Fixed part of a drone's outrunner motor: it carries stator and bearings and stands on the motor pod. Datum: the top of the pod's pads on the motor axis, z up. The pads, one in the middle and one round each screw, stand 1.5 mm above the pod's roof, and water runs off through that gap.

- Pod: four M4 screws from below on a 50 mm circle at 45 degrees; two 5 mm pegs, from the roof up to z = 2.5, at y = ±25. The three phase wires go down at x = 43.5.
- Stator: 70 mm bore, its stack from z = 14 to 24, with windings 3 mm beyond each face.
- Bearings: two 6001 (12 x 28 x 8), at z = 0 to 8 and 19 to 27, with a spacer between their outer rings.
- Rotor: a magnet ring of 104.8 mm bore and 108 mm outside, down to z = 12. Its hub is 16.4 mm across from the upper bearing to z = 30, and 21 mm above that.

The rotor pulls up with 110 N and reacts with 5 N m. Rinse water gets in and must get out. Volume is 16,000 a year.

Stator and bearings must share one axis, so one casting carries both seats and they are turned after casting. A380 also takes heat from the stator to the pod.

The shape is a 2.2 mm floor with two upright rings. The inner ring is bored 27.985 mm for a press fit on both bearings. At its top, from z = 27 to 29, a lip reaches in over the upper bearing. The rotor's 110 N passes through the rings and the spacer to this lip, so the press fit doesn't have to hold it. Both bearings go in from below.

The outer ring is turned to 69.96 mm, with a shoulder at z = 14 that sets the stator's height.

Four 9 mm bosses between the rings are tapped M4. At 25 mm radius each sees only 50 N from the 5 N m. Twelve 9 mm holes drain the floor, and a slot passes the phases. A low rim ends 2 mm under the magnet ring.

CAD program (CadQuery, mm):

```python
"""Motor base."""

from math import cos, radians, sin, tan
import cadquery as cq

SIDES = (1, -1)


def polar(r, angle):
    return r * cos(radians(angle)), r * sin(radians(angle))


def slope(angle):
    return tan(radians(angle))


STOCK = 0.5
MOTOR_SCREWS = [polar(25, a) for a in (45, 135, 225, 315)]
MOTOR_PEGS, MOTOR_PEG = [(0, 25 * s) for s in SIDES], 5
PHASE_X = 43.5
STATOR_BORE = 70
STACK = (14, 24)
BEARING_TOP = 27


def pegs(spots, d, z0, z1, draft):
    """A round boss at each spot, d across at z0 and narrowing toward z1 by draft."""
    height = z1 - z0
    peg = cq.Solid.makeCone(d / 2, d / 2 - height * slope(draft), height)
    return cq.Workplane("XY", origin=(0, 0, z0)).pushPoints(spots).eachpoint(lambda loc: peg.moved(loc), True)


SEAT, BEARING_SEAT = STATOR_BORE - 0.04, 27.985

base = (
    cq.Workplane("XZ")
    .polyline([
        (13.6, 0), (53, 0), (52.7, 10), (51.2, 10), (50.8, 2.2), (37.2, 2.2), (36.7, STACK[0] + STOCK), (35.7, STACK[0] + STOCK),
        (35.4, STACK[1]), (33, STACK[1]), (32.4, 2.2), (17.2, 2.2), (16.4, BEARING_TOP + 2), (12, BEARING_TOP + 2),
        (12.1, BEARING_TOP - 0.3), (12.9, BEARING_TOP - 0.3),
    ])
    .close()
    .revolve(360, (0, 0, 0), (0, 1, 0))
    # the corners of both channel floors
    .edges(cq.selectors.BoxSelector((-1, -1, 2.1), (1, 1, 2.3)))
    .fillet(1)
)
base = base.union(pegs(MOTOR_SCREWS, 9, 1, 10, 3))

# phase wire slot, widening upward
flare = 4 * slope(3)
slot_foot = cq.Sketch().rect(10, 22).vertices().fillet(4)
slot_top = cq.Sketch().rect(10 + 2 * flare, 22 + 2 * flare).vertices().fillet(4 + flare)
phase_slot = (
    cq.Workplane("XY", origin=(PHASE_X, 0, 0))
    .placeSketch(slot_foot, slot_top.moved(cq.Location(cq.Vector(0, 0, 4))))
    .loft(ruled=True)
)
base = base.cut(phase_slot)

base = base.cut(pegs(MOTOR_PEGS, MOTOR_PEG + 0.1, 0, 4, -3))
base = base.cut(pegs([*[polar(44, a) for a in range(45, 316, 30)], (25, 0), (-25, 0)], 9, 0, 4, -3))    # drains

base = base.cut(cq.Workplane("XY").circle(BEARING_SEAT / 2).extrude(BEARING_TOP))    # N7 for two 6001 bearings
base = base.cut(cq.Workplane("XY", origin=(0, 0, STACK[0])).circle(40).circle(SEAT / 2).extrude(30 - STACK[0]))
base = base.cut(cq.Workplane("XY", origin=(0, 0, -1)).pushPoints(MOTOR_SCREWS).circle(4 / 2).extrude(12.5))    # M4

result = base
```
